Background: the white ABS base of a laboratory robot has a notch in its rear wall, where the power and computer sockets of a circuit board show. The notch needs a neat cover.

Requirements:
- Datum: the middle of the notch at the wall's lower edge, seen from behind.
- The notch is 60 mm wide, 26.5 mm high and open at the bottom. The wall leans inward by 3 degrees. It is 31.5 mm high, and its top edge is rounded to a radius of 4.1 mm.
- Power socket: 15 mm to the right, 20.1 mm up. The plug's body is 10 mm in diameter and must pass.
- USB-B socket: 15 mm to the left, 19.1 mm up, 12 × 11 mm outside.
- Both sockets end about 1 mm inside the wall's outer face, and the board is lowered out from below with the cover in place.
- No load but a stray push from a plug.
- Colour to match the base; 200 a year.

A flat plate is enough here, since the board carries the sockets and nothing hangs on the cover. It is routed from 1.5 mm white ABS sheet, the same plastic as the base, so it matches and can be bonded to the wall's outside. The USB opening's 1 mm corners need a cutter of 2 mm or less. It is not laser-cut: ABS melts and discolours at the edge, and gives off hydrogen cyanide. At 200 a year no tool is worth making.

The plate is 84 × 28 mm. It laps the notch by 12 mm at each side and 3 mm at the top. The side laps lie flat on the leaning wall and give the glue most of its area. At the top only 1.1 mm lies flat; above that the wall's edge rounds away, and the plate's top edge stands about 0.5 mm off it. A bead of thickened white ABS cement fills this gap.

The power opening is 11.5 mm in diameter, 0.75 mm clear of the plug's body all round. The USB opening is 14 × 12.5 mm, 1 mm clear of the socket's outline at the sides and 0.75 mm above and below. This takes up the board's position. As the sockets stop short of the plate, the board can be lowered without catching in it.

CAD program (build123d, mm):

```python
"""Rear panel.

The origin is the middle of the plate's glued face, 15.5 mm above the brief's datum.
Seen from behind, x points right and y up the wall; z points outward.
"""

from build123d import *

CUT = Mode.SUBTRACT
SPACER_H = 5
BOARD_T = 1.6
PANEL_Z = 8.5
PANEL_SIZE = (131, 25)
PANEL_T = 1.5
BOARD_TOP = SPACER_H + BOARD_T
INLET_X, HOST_X, PORT_NOTCH_W = -165, -135, 60
PORT_X = (INLET_X + HOST_X) / 2

with BuildPart() as panel:
    with BuildSketch():
        RectangleRounded(PORT_NOTCH_W + 24, PANEL_SIZE[1] + 3, 2)
        with Locations((PORT_X - INLET_X, BOARD_TOP + 6.5 - PANEL_Z)):
            Circle(5.75, mode=CUT)
        with Locations((PORT_X - HOST_X, BOARD_TOP + 5.5 - PANEL_Z)):
            RectangleRounded(14, 12.5, 1, mode=CUT)  # USB-B receptacle
    extrude(amount=PANEL_T)

result = panel.part
```
